- Closes the back of a direct-drive motor and holds its rear bearing.
- All distances are measured rearward from the motor's front face.
- Motor housing: 85.05 mm bore, 96 mm outside, ending at 47, with six M3 threads on a 90.5 mm circle.
- A carrier's web, open to 81 mm diameter, clamps the shield from behind at 51.
- Bearing: 42 × 9 mm, from 43.5 to 52.5, pushed forward. About 700 N across it at rest on the worst axis.
- Windings reach 43, between 56 and 80 mm diameter.
- Three motor leads, 29 to 35 mm from the axis, must pass to the rear.
- A circuit board stands behind on three M3 spacers, 68 mm circle.
- 60 a year.

The rear bearing has to line up with one in another part, so the shield locates by an 85 mm spigot, 3 mm long, in the housing's bore. It is turned from 6061 from both sides, the second time on its finished rim, which keeps seat and spigot on one axis.

The rim is 4 mm thick, from 47 to 51, and is clamped between housing and carrier by the same six screws, through 3.4 mm holes. Inside it the web is 7 mm thick and stays 1 mm clear of the windings.

The bearing seat is 41.98 mm and runs the bearing's full 9 mm, so the hub stands 1.5 mm proud at the back. A 2 mm lip stops the outer ring against the forward push.

Three curved windows, 13 mm wide at 33 mm radius, let the leads through. The spokes between them are solid, and each has an M3 thread for one of the board's spacers.

CAD program (FreeCAD, mm):

```python
"""End shield. z = 0 is the motor's front face, and the rear lies toward -z."""

from math import cos, radians, sin

import FreeCAD as App
import Part
from FreeCAD import Vector

MOTOR_R = 48
STATOR_D = 85
MOTOR_L = 47
SHIELD_Z = -51
MOTOR_BOLT_R = 45.25
REAR_BEARING_Z = -52.5
HEAD_SEAT = 41.98
HEAD_BEARING_W = 9
DRIVER_BOLT_R = 34


def polar(r, angle, z=0):
    return Vector(r * cos(radians(angle)), r * sin(radians(angle)), z)


def ring_of(count, r, start=0):
    return [polar(r, start + 360 * k / count) for k in range(count)]


def turn(profile):
    """Revolves a profile of (radius, z) about the z axis."""
    points = [Vector(r, 0, z) for r, z in profile]
    face = Part.Face(Part.makePolygon(points + points[:1]))
    return face.revolve(Vector(0, 0, 0), Vector(0, 0, 1), 360)


def holes(d, centres, a, b):
    """Holes from z = a up to z = b."""
    return [Part.makeCylinder(d / 2, b - a, centre + Vector(0, 0, a)) for centre in centres]


def window(r, angle, half_angle, width, a, b):
    """A curved slot with round ends, from z = a up to z = b."""
    start, end = angle - half_angle, angle + half_angle
    inner, outer = r - width / 2, r + width / 2
    start_tip = polar(r, start, a) + polar(width / 2, start - 90)
    end_tip = polar(r, end, a) + polar(width / 2, end + 90)
    edges = [
        Part.Arc(polar(outer, start, a), polar(outer, angle, a), polar(outer, end, a)).toShape(),
        Part.Arc(polar(outer, end, a), end_tip, polar(inner, end, a)).toShape(),
        Part.Arc(polar(inner, end, a), polar(inner, angle, a), polar(inner, start, a)).toShape(),
        Part.Arc(polar(inner, start, a), start_tip, polar(outer, start, a)).toShape(),
    ]
    return Part.Face(Part.Wire(edges)).extrude(Vector(0, 0, b - a))


spigot, seat, shoulder = STATOR_D / 2, HEAD_SEAT / 2, REAR_BEARING_Z + HEAD_BEARING_W
windows = [window(33, angle, 32, 13, SHIELD_Z, -44) for angle in (30, 150, 270)]
part = turn([(18.8, shoulder + 2), (24, shoulder + 2), (24, -44), (spigot - 0.5, -44), (spigot, -44.5), (spigot, -MOTOR_L), (MOTOR_R, -MOTOR_L), (MOTOR_R, SHIELD_Z), (26, SHIELD_Z),
             (24.5, REAR_BEARING_Z), (seat + 0.3, REAR_BEARING_Z), (seat, REAR_BEARING_Z + 0.3), (seat, shoulder), (18.8, shoulder)])
part = part.cut(holes(3.4, ring_of(6, MOTOR_BOLT_R), SHIELD_Z, -MOTOR_L))
part = part.cut(holes(3, ring_of(3, DRIVER_BOLT_R, 90), SHIELD_Z, -44))
part = part.cut(windows)

result = part
Part.show(result)
```
